- Purpose: hold a robot's cable bundle on the turret, exactly on the vertical axis, so that the twist of ±170° stays below this point.
- Datum: the vertical axis; x forward, y to the left.
- Bundle: seven lines in a slit rubber insert, 42 mm outside and 15 mm long, to be squeezed by 1 mm across.
- A loose cap closes round the insert from the left, meeting this part at y = 0. Its two M5 screws stand at x = ±29 mm.
- Support: a cast-iron web, 26 mm thick, whose flat face lies at y = −12 mm, looks right and begins at x = 48 mm.
- A motor's flat side stands at y = −26.9 mm, from behind the axis to x = 22.5 mm.
- The screws on the web are reached from the right.
- Indoors, dusty. Yearly need: 300.

The bundle sits on the axis, but the web that carries the clamp begins 48 mm in front of it. So the clamp is a half-round seat with a tail that reaches forward to x = 96 mm and lies on the web, held by two M6 screws at 64 and 86 mm.

The shape is the same through its thickness, so it is cut by laser from 15 mm 6061 plate, as thick as the insert is long. The screw holes run in from the edges and are drilled and tapped in a jig. Tumbling takes the sharp edges off.

The seat is 41 mm across, which squeezes the 42 mm insert by the 1 mm asked for. The motor fixes the back: at y = −25 mm the part clears it by 1.9 mm and keeps 4.5 mm of metal behind the seat. The cap's M5 threads are 15 mm deep, three diameters, for screws that are opened whenever a line is changed.

The part in FreeCAD (millimetres):

```python
"""Harness clamp."""

import math
import FreeCAD as App
import Part
from FreeCAD import Vector

PITCH = {3: 0.5, 4: 0.7, 5: 0.8, 6: 1, 8: 1.25, 10: 1.5, 12: 1.75, 16: 2, 20: 2.5}
CLEARANCE = {3: 3.4, 4: 4.5, 5: 5.5, 6: 6.6, 8: 9, 10: 11, 12: 13.5, 16: 17.5, 20: 22}
WALL_Y = -12
HARNESS_CLAMP_T = 15
HARNESS_CLAMP_BACK = -25
HARNESS_CAP = (36, 27)
HARNESS_TAIL_SCREWS, HARNESS_CAP_SCREW, INSERT_D, INSERT_SQUEEZE = (64, 86), 29, 42, 1
LEFT = Vector(0, 1, 0)
RIGHT = Vector(0, -1, 0)


def outline(points):
    """A polygon; a third number rounds that corner."""
    corners = [Vector(p[0], p[1], 0) for p in points]
    edges = []
    first = last = None
    for i, p in enumerate(points):
        corner = corners[i]
        r = p[2] if len(p) > 2 else 0
        back = (corners[i - 1] - corner).normalize()
        ahead = (corners[(i + 1) % len(corners)] - corner).normalize()
        start, end = corner + back * r, corner + ahead * r
        if last is None:
            first = start
        else:
            edges.append(Part.LineSegment(last, start).toShape())
        if r:
            # every rounded corner is square
            middle = corner + (back + ahead) * (r * (1 - math.sqrt(0.5)))
            edges.append(Part.Arc(start, middle, end).toShape())
        last = end
    edges.append(Part.LineSegment(last, first).toShape())
    return Part.Face(Part.Wire(edges))


def drill(mouth, out, size, depth):
    return Part.makeCylinder(size / 2, depth, mouth, out * -1)


def tap(mouth, out, size, depth):
    pitch = PITCH[size]
    core = round(size - pitch + 0.01, 1)
    thread = drill(mouth, out, size, depth)
    return thread.fuse(drill(mouth, out, core, depth + 3 * pitch))


def harness_clamp_blank():
    half, tail = HARNESS_CAP[0], HARNESS_TAIL_SCREWS[1] + 10
    profile = outline([(-half, 0), (-half, HARNESS_CLAMP_BACK, 6), (tail, HARNESS_CLAMP_BACK, 3), (tail, WALL_Y), (half, WALL_Y, 5), (half, 0)])
    blank = profile.extrude(Vector(0, 0, HARNESS_CLAMP_T))
    return blank.cut(Part.makeCylinder((INSERT_D - INSERT_SQUEEZE) / 2, HARNESS_CLAMP_T))


middle = HARNESS_CLAMP_T / 2
tail_holes = [drill(Vector(x, HARNESS_CLAMP_BACK, middle), RIGHT, CLEARANCE[6], WALL_Y - HARNESS_CLAMP_BACK) for x in HARNESS_TAIL_SCREWS]
cap_threads = [tap(Vector(side * HARNESS_CAP_SCREW, 0, middle), LEFT, 5, 15) for side in (-1, 1)]

piece = harness_clamp_blank()
for tool in tail_holes + cap_threads:
    piece = piece.cut(tool)

result = piece.removeSplitter()
Part.show(result)
```
